The lower end of a telescopic sleeve on a walking aid has to be closed for good after assembly, at 10,000 pieces a year. The sleeve is acetal, 12 mm outside, with an 8.8 mm bore whose mouth is chamfered to 9.3 mm; take its end face as z = 0, with z up into the bore. An 8.65 mm steel piston comes down the bore whenever the wearer sits and must be halted at z = 1.5, with a push of about 10 N. Air and any water must get out below the piston, and the end lies against trousers just above the knee.

A permanent joint to an acetal sleeve is easiest in the same plastic, welded by ultrasound, because acetal is hard to glue. So the cap is a small acetal moulding.

Its spigot stands 1.5 mm into the 8.8 mm bore. Its root gives the weld its surface, and the spigot's flat top is the floor that halts the piston. The piston's push tries to drive the cap off, but 10 N spread round a joint 28 mm long is very little.

A plain spigot of 8.8 mm would only slip into the bore, with nothing for the ultrasound to melt. So the spigot's lowest 0.5 mm is moulded 9.2 mm across, and melts its way in, 0.2 mm a side. Its upper edge tapers to 9 mm, so that it starts in the 9.3 mm mouth even if the cap sits 0.1 mm off centre. Above that the spigot is 8.6 mm, to centre the cap. With the chamfer at its top, this leaves a gap of 3.9 mm³ for the 1.7 mm³ of melt, which must not rise onto the piston's floor.

Outside, a flange 1.3 mm thick lies on the sleeve's end face and sets the depth. At 11.8 mm it stays just inside the sleeve's skin, so no edge stands out, and its lower rim is rounded by 0.9 mm to slide over cloth. A 1.5 mm hole through the middle lets air and water out. The mould parts at the face that lies on the sleeve, where a trace of flash is hidden.

The model, in CadQuery:

```python
"""Foot cap. It closes the sleeve's foot, at z = 0, and is the piston's floor."""

import cadquery as cq

SLEEVE_D = 12
FOOT_BORE = 8.8
CAP_T, CAP_SPIGOT, CAP_DRAIN = 1.3, 1.5, 1.5  # the cap is welded into the foot; its spigot is drawn as moulded
CAP_MELT, CAP_LEAD, CAP_PLAY = (0.2, 0.5), (0.1, 0.2), 0.1  # a side: the root's excess over the bore, and its height; the taper of its upper edge; the play above it, which takes the melt


def turned(*outline):
    """A half section of (radius, z), revolved about z."""
    return cq.Workplane("XZ").polyline(outline).close().revolve(360, (0, 0, 0), (0, 1, 0))


r, spigot, drain = SLEEVE_D / 2 - 0.1, FOOT_BORE / 2 - CAP_PLAY, CAP_DRAIN / 2
root, high, (lead, slope) = FOOT_BORE / 2 + CAP_MELT[0], CAP_MELT[1], CAP_LEAD
cap = (
    turned((drain, -CAP_T), (r - 0.05, -CAP_T), (r, 0), (root, 0), (root, high - slope), (root - lead, high), (spigot, high),
           (spigot, CAP_SPIGOT - 0.3), (spigot - 0.3, CAP_SPIGOT), (drain + 0.05, CAP_SPIGOT))
    .faces("<Z")
    .edges(cq.selectors.RadiusNthSelector(-1))
    .fillet(0.9)
)

result = cap
```
